- Carries two push buttons at the operator's right hand, on a face that slopes 20°.
- Datum: x from the case's middle, y up the slope from the panel's lower edge, mm.
- Neighbours: a raised block whose side is at x 75.5; the case's outer side face at x 160; a deck edge 90.5 up the slope.
- Buttons: standard 22 mm type, needing 22.3 holes, at x 97 and 133.5, y 38. Bezels are 29 across.
- The case offers M3 nuts at (87, 7), (87, 81) and (152.5, 45). They sit in three different sheets of a weldment, so their places vary by a few tenths.
- Load: finger presses of about 5 N, all day.
- The surface is touched constantly and must not wear through to another colour.
- 10 a year.

Constant touching would wear paint off around the buttons, so the panel is bare 304 stainless. It is a flat piece, laser cut and deburred, with no bends. At 1.5 mm thick it still has 14.2 mm of metal between the two button holes, ample for 5 N presses.

The outline is 84.1 by 90 mm. It keeps 0.4 mm from the raised block, ends flush with the case's side and stops short of the deck edge. The corners have a 1 mm radius so they don't catch a sleeve.

The three screw holes are 3.8 mm instead of the usual 3.4 for M3. The nuts are in separate welded sheets, and the extra play lets the panel be lined up by eye before it is tightened.

The part in build123d (millimetres):

```python
"""Button panel right."""

from build123d import *

WELDED_CLEAR = {3: 3.8, 4: 5}  # over nuts that lie in different sheets of the welded case


def pair(x, y, middle=0):
    """Two points, left and right of a middle line."""
    return [(middle - x, y), (middle + x, y)]


WIDTH = 320
BLOCK_X, BLOCK_W = 3.5, 144
BLOCK_EDGES = (BLOCK_X - BLOCK_W / 2, BLOCK_X + BLOCK_W / 2)
PANEL_T, PANEL_L = 1.5, 90
PANEL_LOW_SCREWS, PANEL_TOP_SCREWS = pair(87, 7), pair(87, 81)
PANEL_SIDE_SCREWS = pair(152.5, 45)
PANEL_SCREWS = PANEL_LOW_SCREWS + PANEL_TOP_SCREWS + PANEL_SIDE_SCREWS
BUTTONS = sorted(pair(133.5, 38) + pair(97, 38))  # blue, green, red, blue
BUTTON_HOLE = 22.3


def holes(plane, points, d, depth=None):
    with Locations(plane), Locations(*points):
        Hole(d / 2, depth)


hand = 1

inner = BLOCK_EDGES[hand > 0] + hand * 0.4
with BuildPart() as panel:
    with BuildSketch(), Locations(((inner + hand * WIDTH / 2) / 2, PANEL_L / 2)):
        RectangleRounded(WIDTH / 2 - abs(inner), PANEL_L, 1)
    extrude(amount=PANEL_T)
    holes(Plane.XY, [p for p in BUTTONS if p[0] * hand > 0], BUTTON_HOLE)
    holes(Plane.XY, [p for p in PANEL_SCREWS if p[0] * hand > 0], WELDED_CLEAR[3])

result = panel.part
```
